12,000 a year, four per machine: a bearing for a 50 mm tube that turns slowly in a moulded housing. Some of the tubes are nylon with 30% glass fibre, some anodised aluminium. They swing through 40° or 180°, by a small motor or by hand, and nobody will grease them.

The housing's seat starts at a shoulder. There it is 54.0 mm across, and it widens toward its mouth by 1° on each side. A stop screw crosses the bore 10.5 mm from the shoulder, so the bearing must end before that. It goes in from the mouth. The tube follows from the same side and ends 1 mm short of the shoulder; the chamfer on its end takes up to 1 mm more.

The highest side load is 265 N, when somebody leans on the machine. Some play is acceptable, but the tube must never bind. The hall is dry and dusty, 5 to 35 °C.

Slow turning without grease, against both nylon and aluminium, points to acetal. The glass in the nylon wears it faster than plain nylon would, but that only adds play. At 12,000 a year it is moulded.

The bush is 8 mm long, which leaves 2.5 mm before the stop screw. The tube bears on less than that: its full diameter starts up to 2 mm from the shoulder, and the bore's lead-in takes the last 0.8 mm, so 5.2 mm carry. Pressure under the worst load is 265/(50 x 5.2) = 1.02 MPa, low for acetal.

The outside has the same 1° taper as the seat and is 0.09 mm larger across, so it slides in easily and grips only at the end of its travel. The bore is 50.5 mm. Even if the press fit closes it by the full 0.09 mm, about 0.4 mm of play across the tube remains, enough for moulding tolerance and some dust.

The wall is a little under 2 mm. Both ends have lead-ins: outside at the shoulder end for pressing in, and in the bore at the other end for the tube. The gate sits on the free end face, away from the seat.

The part in FreeCAD (millimetres):

```python
"""Plain bush."""

import FreeCAD as App
import Part
from FreeCAD import Vector
from math import radians, tan

DRAFT = 1
BUSH_BORE = 50.5
BUSH_D = (54, 55.5)
BUSH_LEN = 8
BUSH_GRIP = 0.045


def slope(angle):
    return tan(radians(angle))


def outline(*corners):
    """A polygon of (radius, height) corners."""
    points = [Vector(x, 0, z) for x, z in corners]
    return Part.Face(Part.makePolygon(points + points[:1]))


def turned(corners):
    """Revolves an outline of (radius, height) about the Z axis."""
    return outline(*corners).revolve(Vector(0, 0, 0), Vector(0, 0, 1), 360)


r, outer = BUSH_BORE / 2, BUSH_D[0] / 2 + BUSH_GRIP
bush = turned([
    (r, 0),
    (outer - 0.4, 0),
    (outer + 0.8 * slope(DRAFT), 0.8),
    (outer + BUSH_LEN * slope(DRAFT), BUSH_LEN),
    (r + 0.5, BUSH_LEN),
    (r, BUSH_LEN - 0.8),
])

result = bush
Part.show(result)
```
